- Top half of a two-blade folding propeller's hub: it closes the blades in from above.
- Datum: rotor axis, on the plate's underside.
- The lower half of the hub is fixed through the plate by four M3 cap screws on a 20 mm circle, at 45° to the blades' line.
- Each blade turns on a steel bush 29 mm from the axis, which ends against the plate. An M5 cap screw passes down through plate and bush.
- A 20 mm nylon washer lies between each blade and the plate and needs backing.
- Load at each bush, at 6,200 rpm: up to 1,200 N outward and 54 N upward.
- It must not upset the rotor's balance.
- Rain and dust; 300 a year.

If this plate fails, a blade leaves, so I keep its stress low and choose 7075-T6. It is milled from flat bar, 4 mm thick.

The outline wraps three circles: 15 mm radius at the middle and 11 mm at each blade. The ends thus back the whole 20 mm washer with 1 mm to spare. Both halves are alike, which keeps the plate balanced.

The M5 heads sit in 10 mm recesses, 1.5 mm deep, leaving 2.5 mm under the head. Across that eye there are 61 mm² of metal, so 1,200 N makes 20 MPa. The M3 heads sit 2.5 mm deep, with 1.5 mm below them. Across a pair of those holes 73 mm² remain, and the stress is 16 MPa.

The middle has an 8 mm hole, and the upper edge is broken by 0.6 mm.

CAD program (CadQuery, mm):

```python
"""Propeller plate."""

import math
import cadquery as cq

CLEAR = {2: 2.4, 3: 3.4, 4: 4.5, 5: 5.5}
EDGE_BREAK = 0.6
PROP_PCD = 20
BLADE_PIVOT = 29
BLADE_BOLT_HOLE = 5.1
YOKE_R = 15
YOKE_END_R = 11
YOKE_PLATE_T = 4
YOKE_COUNTERBORE = 2.5
YOKE_PLATE_HOLE, YOKE_COUNTERBORE_D, BLADE_SPOT_D, BLADE_SPOT = 8, 6, 10, 1.5


def polar(radius, degrees, centre=(0, 0)):
    return centre[0] + radius * math.cos(math.radians(degrees)), centre[1] + radius * math.sin(math.radians(degrees))


PROP_SCREWS = [polar(PROP_PCD / 2, angle) for angle in (45, 135, 225, 315)]


def yoke_plan():
    """The outline that a band takes round the hub and the two blade ends."""
    normal = math.degrees(math.acos((YOKE_R - YOKE_END_R) / BLADE_PIVOT))
    end_x, end_y = polar(YOKE_END_R, normal, (BLADE_PIVOT, 0))
    hub_x, hub_y = polar(YOKE_R, normal)
    tip = BLADE_PIVOT + YOKE_END_R
    return (
        cq.Workplane("XY")
        .moveTo(end_x, -end_y)
        .threePointArc((tip, 0), (end_x, end_y))
        .lineTo(hub_x, hub_y)
        .threePointArc((0, YOKE_R), (-hub_x, hub_y))
        .lineTo(-end_x, end_y)
        .threePointArc((-tip, 0), (-end_x, -end_y))
        .lineTo(-hub_x, -hub_y)
        .threePointArc((0, -YOKE_R), (hub_x, -hub_y))
        .close()
    )


plate = yoke_plan().extrude(YOKE_PLATE_T).faces(">Z").chamfer(EDGE_BREAK)
plate = plate.faces(">Z").workplane(origin=(0, 0, YOKE_PLATE_T)).hole(YOKE_PLATE_HOLE)
plate = (
    plate.faces(">Z")
    .workplane(origin=(0, 0, YOKE_PLATE_T))
    .pushPoints(PROP_SCREWS)
    .cboreHole(CLEAR[3], YOKE_COUNTERBORE_D, YOKE_COUNTERBORE)
)
plate = (
    plate.faces(">Z")
    .workplane(origin=(0, 0, YOKE_PLATE_T))
    .pushPoints([(BLADE_PIVOT, 0), (-BLADE_PIVOT, 0)])
    .cboreHole(BLADE_BOLT_HOLE, BLADE_SPOT_D, BLADE_SPOT)
)

result = plate
```
